- Housing that carries a tilting air file on a robot; 300 a year.
- Datum: rear face z = 0, front face z = 61, tool axis.
- From behind: centring ring, 111.92 diameter, to z = 28; its 119.92 flange bears on the rear face. Its O-rings at z = 3.5 and 24.5 stand 112.8 across and hold 5 bar between them. It has M4 threads at z = 12 on the diagonals, and a notch for a 2.5 dowel at radius 58.6, top.
- Pivot ring: 103.92 outside, front face at z = 54, four M4 threads on 95, diagonals. A 77 ring, 15 long, tilts 3.5° inside it about z = 46.
- Front: rubber flange 83 across, 1.5 thick, under a clamp ring with four M4 screws on 92, at top, bottom and sides.
- Below: foot at radius 63, z = 21 to 61; M5 screws at z = 31 and 56, 25 apart; 4 mm dowels at z = 26 and 56.
- Side load: 30 N at z = 197.

The pivot and the centring ring must share one axis, so I turn the drum from 6061 with both seats bored from the rear in one chucking. The outside is 130, which leaves a 9 mm wall round the 112 bore.

The M4 wall screws sit between the O-rings, so their holes would leak. Each gets a flat and a 6.4 counterbore, 0.8 deep, for a small O-ring under its head. The front O-ring has to pass these holes on its way in. A shallow 113.4 groove there keeps it off their edges.

The rear foot threads run through the wall, but at z = 31 they lie ahead of both seals. Between the two rows of foot threads the bore is relieved to 118 to save mass. The 7 mm front wall takes countersinks for the pivot ring and threads for the clamp ring. Its opening is 78, stepped out to 81 at the rear, where the edge of the tilting ring swings in. A recess 1.2 deep squeezes the rubber flange by 0.3.

The model, in CadQuery:

```python
"""Drum. Its origin is the rear face, with Z toward the front and Y up.
A name that ends in _X is counted from the rear of the cover behind the drum, COVER_T further back."""

import math
import cadquery as cq

DOWEL_FIT = 0.02  # a dowel's hole is reamed so much under in one piece, and over in the other
EDGE = 0.3
LEAD = 0.5
PITCH = {2.5: 0.45, 3: 0.5, 4: 0.7, 5: 0.8, 6: 1}
CLEAR = {2.5: 2.9, 3: 3.4, 4: 4.5, 5: 5.5}
DRILL_POINT = 0.3  # height of a 118 degree point, in diameters
SQUARE, DIAGONAL = (0, 90, 180, 270), (45, 135, 225, 315)
TOP, BOTTOM = 90, 270
DRUM_D = 130
DRUM_L = 61
COVER_T = 6
DRUM_X = COVER_T + DRUM_L
FOOT_L = 40
FOOT_W = 80
FOOT_T = 10
FOOT_M, FOOT_SCREW_L, FOOT_SCREW_X, FOOT_SCREW_SPAN = 5, 12, (37, 62), 25
FOOT_BORE_DEEP = 5.5
FOOT_DOWEL_D = 4
FOOT_DOWEL_X = (32, 62)
FOOT_DOWEL_DEEP = 5
FOOT_X = DRUM_X - FOOT_L / 2
DRUM_CHAMFER, SEAT_R, SEAT_L = 3, 63, 42
DRUM_BORE, FRONT_WALL, PILOT_L, SWING_L, MOUTH_D = 112, 7, 3, 3, 78
DRUM_RELIEF_D, DRUM_RELIEF_L = 118, 15
BYPASS_D, BYPASS_L, BYPASS_RAMP = 113.4, 6, 2  # lets the front rim O-ring pass the wall screws' holes untouched
WALL_M, WALL_SCREW_L, WALL_SCREW_X, WALL_FLAT_R, WALL_FLAT_L = 4, 16, 18, 64.5, 20
WALL_SEAL_SEAT_D = 6.4
WALL_SEAL_DEEP = 0.8
RING_DOWEL_R = 58.6
RING_DOWEL_PROUD = 2.5
PIVOT_D = 104
PIVOT_BORE = 81
PIVOT_M = 4
PIVOT_PCD = 95
PIVOT_SINK_D = 9.2
DOWEL_D = 2.5
DOWEL_L = 6
BOOT_FLANGE_D = 83
BOOT_RECESS = 1.2
BOOT_PCD = 92
BOOT_M = 4


def half_section(points):
    """A half section in the XZ plane from (diameter, z) corners; a third number chamfers that corner."""
    return cq.Workplane("XZ").polyline([(d / 2, z) for d, z in chamfered(points)]).close()


def chamfered(points):
    """The corners of a closed section, each chamfer as its two ends."""
    corners = []
    for before, (d, z, *size), after in zip(points[-1:] + points[:-1], points, points[1:] + points[:1]):
        for other in (before, after) if size else ():
            share = size[0] / math.hypot((other[0] - d) / 2, other[1] - z)
            corners.append((d + share * (other[0] - d), z + share * (other[1] - z)))
        if not size:
            corners.append((d, z))
    return corners


def groove_section(z, width, root, mouth):
    """A square groove that starts at z, from the diameter of its mouth to that of its root."""
    return half_section([(root, z), (mouth, z), (mouth, z + width), (root, z + width)])


def drilled(d, depth):
    """The room of a blind hole that runs down from the origin and ends in the drill's point."""
    section = half_section([(0, 0), (d, 0), (d, -depth), (0, -depth - DRILL_POINT * d)])
    return section.revolve(360, (0, 0, 0), (0, 1, 0))


def tapped(d, depth):
    """The room of a blind thread; its core hole runs three pitches deeper."""
    pitch = PITCH[d]
    core, floor = d - pitch, -depth - 3 * pitch
    section = half_section([(0, 0), (d, 0), (d, -depth), (core, -depth), (core, floor), (0, floor - DRILL_POINT * core)])
    return section.revolve(360, (0, 0, 0), (0, 1, 0))


def polar(r, angle):
    return r * math.cos(math.radians(angle)), r * math.sin(math.radians(angle))


def radial(angle, r, z):
    """A workplane at radius r whose Z points away from the axis and whose X points along it."""
    return cq.Workplane(cq.Plane(origin=(*polar(r, angle), z), xDir=(0, 0, 1), normal=(*polar(1, angle), 0)))


def on_circle(pcd, angles):
    return [polar(pcd / 2, angle) for angle in angles]


UP = (True, True, False)
FOOT_SCREWS = [(x - FOOT_X, side * FOOT_SCREW_SPAN / 2) for x in FOOT_SCREW_X for side in (-1, 1)]
FOOT_DOWELS = [(x - FOOT_X, 0) for x in FOOT_DOWEL_X]
WALL_Z, WALL_SCREW_Z, BOOT_RECESS_D = DRUM_L - FRONT_WALL, WALL_SCREW_X - COVER_T, BOOT_FLANGE_D + 2 * LEAD
DRUM_SECTION = [(DRUM_D, 0, EDGE), (DRUM_D, DRUM_L, DRUM_CHAMFER), (BOOT_RECESS_D, DRUM_L), (BOOT_RECESS_D, DRUM_L - BOOT_RECESS),
                (MOUTH_D, DRUM_L - BOOT_RECESS, LEAD), (MOUTH_D, WALL_Z + SWING_L), (PIVOT_BORE, WALL_Z + SWING_L), (PIVOT_BORE, WALL_Z),
                (PIVOT_D, WALL_Z), (PIVOT_D, WALL_Z - PILOT_L, LEAD), (DRUM_BORE, WALL_Z - PILOT_L), (DRUM_BORE, 1.5), (DRUM_BORE + 1.2, 0)]
BYPASS_SECTION = [(DRUM_BORE, WALL_SCREW_Z - BYPASS_L / 2 - BYPASS_RAMP), (BYPASS_D, WALL_SCREW_Z - BYPASS_L / 2),
                  (BYPASS_D, WALL_SCREW_Z + BYPASS_L / 2), (DRUM_BORE, WALL_SCREW_Z + BYPASS_L / 2 + BYPASS_RAMP)]
DOWEL_SEAT_D, RING_DOWEL_DEEP = DOWEL_D - DOWEL_FIT, DOWEL_L - RING_DOWEL_PROUD + LEAD
DRUM_RELIEF = (WALL_Z - PILOT_L - DRUM_RELIEF_L, DRUM_RELIEF_L, DRUM_RELIEF_D, DRUM_BORE)
FOOT_THREAD_L = FOOT_SCREW_L - (FOOT_T - FOOT_BORE_DEEP) + 1

drum = (
    half_section(DRUM_SECTION).revolve(360, (0, 0, 0), (0, 1, 0))
    .cut(groove_section(*DRUM_RELIEF).revolve(360, (0, 0, 0), (0, 1, 0)))
    .cut(half_section(BYPASS_SECTION).revolve(360, (0, 0, 0), (0, 1, 0)))
)
ring_dowel = drilled(DOWEL_SEAT_D, RING_DOWEL_DEEP).rotate((0, 0, 0), (1, 0, 0), 180)
drum = drum.cut(ring_dowel.translate((*polar(RING_DOWEL_R, TOP), 0)))

# seat for the foot; the rear threads run through the wall
drum = drum.cut(radial(BOTTOM, SEAT_R, DRUM_L - SEAT_L / 2).box(SEAT_L, FOOT_W, FOOT_T, centered=UP))
foot = radial(BOTTOM, SEAT_R, FOOT_X - COVER_T)
foot_thread = tapped(FOOT_M, FOOT_THREAD_L).val()
drum = drum.copyWorkplane(foot).pushPoints(FOOT_SCREWS[:2]).hole(FOOT_M, FOOT_SCREW_L)
drum = drum.copyWorkplane(foot).pushPoints(FOOT_SCREWS[2:]).cutEach(lambda loc: foot_thread.moved(loc), True)
drum = drum.copyWorkplane(foot).pushPoints(FOOT_DOWELS).hole(FOOT_DOWEL_D - DOWEL_FIT, FOOT_DOWEL_DEEP)

# flats and sealed holes of the wall screws
for angle in DIAGONAL:
    drum = drum.cut(radial(angle, WALL_FLAT_R, WALL_FLAT_L / 2).box(WALL_FLAT_L, WALL_FLAT_L, 1, centered=UP))
    drum = (
        drum.copyWorkplane(radial(angle, WALL_FLAT_R, WALL_SCREW_Z))
        .pushPoints([(0, 0)])
        .cboreHole(CLEAR[WALL_M], WALL_SEAL_SEAT_D, WALL_SEAL_DEEP, WALL_SCREW_L)
    )

# front wall: threads for the boot ring, countersinks for the pivot ring's screws
front = cq.Workplane("XY", origin=(0, 0, DRUM_L))
drum = drum.copyWorkplane(front).pushPoints(on_circle(BOOT_PCD, SQUARE)).hole(BOOT_M, FRONT_WALL)
drum = (
    drum.copyWorkplane(front)
    .pushPoints(on_circle(PIVOT_PCD, DIAGONAL))
    .cskHole(CLEAR[PIVOT_M], PIVOT_SINK_D, 90, FRONT_WALL)
)

result = drum
```
